Two racks slide in opposite directions on the front plate of a robot's hand, driven by a pinion between them. This part covers them and ends their travel.

- Datum: the plate's front face, on the pinion's axis.
- Racks: up to 19 mm to either side of the middle, tops 8 mm above the plate. They reach 76 mm from the axis at full opening and may go no farther. They ride on their own carriages and must touch nothing else on the way.
- The carriages, 20 mm wide, stand 0.5 mm above the plate as far out as 79 mm. Their ends, flush with the plate, reach 84 mm.
- Jaws 24 mm wide stand up from the racks and travel with them.
- Fixing: M3 screws from behind the plate, on 45 by 130 mm.
- Room: 32 mm to one side, where tool sockets begin, 26 mm to the other, where the heads of two countersunk screws begin that are fitted later, and 100 mm to each end.
- At a stop each rack pushes with up to 170 N.
- Four a year.

The cover has to let the jaws out, yet overhang the racks. So it has two openings, one in the other. A channel 39 mm wide and 8.5 mm deep gives the racks 0.5 mm at their sides and above. A slot 25 mm wide runs right through for the jaws, and leaves a roof 2.5 mm thick over each edge of the racks.

The channel is 152 mm long, so its end shoulders stand exactly where the racks must stop. At 170 N they bear less than 5 MPa. The slot runs on to 174 mm, since the carriages reach past the racks and would strike those shoulders.

Outside it measures 52 by 184 by 11 mm. The side walls are 6.5 mm wide, enough for blind M3 threads. I mill it from 6061 plate, channel first, and chamfer the upper edge. Black anodising hardens the surface.

CAD program (OpenSCAD, mm):

```openscad
// Jaw guide. The plate's front face lies at z = 248, and y runs along the racks.

$fn = 96;
eps = 0.01;

THREAD = 3;
PITCH = 0.5;
TAP_DEPTH = 6;  // of blind threads
FACE = 248;
RACK_HEIGHT = 8;
RACK_BACK = 19;
RACK_HEAD = 38;
RACK_HEAD_LENGTH = 24;
RACK_PLAY = 0.5;
RACK_MIDDLE = RACK_HEAD + RACK_HEAD_LENGTH / 2;
TROUGH = [27, 66];
JAW_OPEN = 6;
JAW_STROKE = 20;
JAW_WIDTH = 24;
RAIL_Y = RACK_MIDDLE + JAW_STROKE / 2 - JAW_OPEN;
JAW_REACH = RACK_HEAD + RACK_HEAD_LENGTH + JAW_STROKE - JAW_OPEN;
GUIDE = [52, 184];
GUIDE_HEIGHT = 11;
GUIDE_SCREWS = [45, 130];
GUIDE_RADIUS = 6;
GUIDE_CHAMFER = 1;
CUT_RADIUS = 3.5;

module rectangle(width, height, radius) {
    offset(r = radius)
        square([width - 2 * radius, height - 2 * radius], center = true);
}

module grid(size) {
    for (a = [-1, 1], b = [-1, 1])
        translate([a * size[0] / 2, b * size[1] / 2, 0])
            children();
}

module hole(diameter, depth) {
    translate([0, 0, -eps])
        cylinder(d = diameter, h = depth + eps);
}

// Blind threads with the run-out of their core holes.
module tapped() {
    hole(THREAD, TAP_DEPTH);
    hole(THREAD - PITCH, TAP_DEPTH + 3 * PITCH);
}

module guide_channel() {
    rectangle(2 * (RACK_BACK + RACK_PLAY), 2 * JAW_REACH, CUT_RADIUS);
}

module guide_slot() {
    rectangle(JAW_WIDTH + 1, 2 * RAIL_Y + TROUGH[1], CUT_RADIUS);
}

module plate() {
    hull()
        grid([GUIDE[0] - 2 * GUIDE_RADIUS, GUIDE[1] - 2 * GUIDE_RADIUS]) {
            cylinder(r = GUIDE_RADIUS, h = GUIDE_HEIGHT - GUIDE_CHAMFER);
            translate([0, 0, GUIDE_HEIGHT - GUIDE_CHAMFER])
                cylinder(r1 = GUIDE_RADIUS, r2 = GUIDE_RADIUS - GUIDE_CHAMFER, h = GUIDE_CHAMFER);
        }
}

module guide() {
    difference() {
        plate();
        translate([0, 0, -eps])
            linear_extrude(RACK_HEIGHT + RACK_PLAY + eps)
                guide_channel();
        translate([0, 0, -eps])
            linear_extrude(GUIDE_HEIGHT + 2 * eps)
                guide_slot();
        grid(GUIDE_SCREWS)
            tapped();
    }
}

translate([0, 0, FACE])
    guide();
```
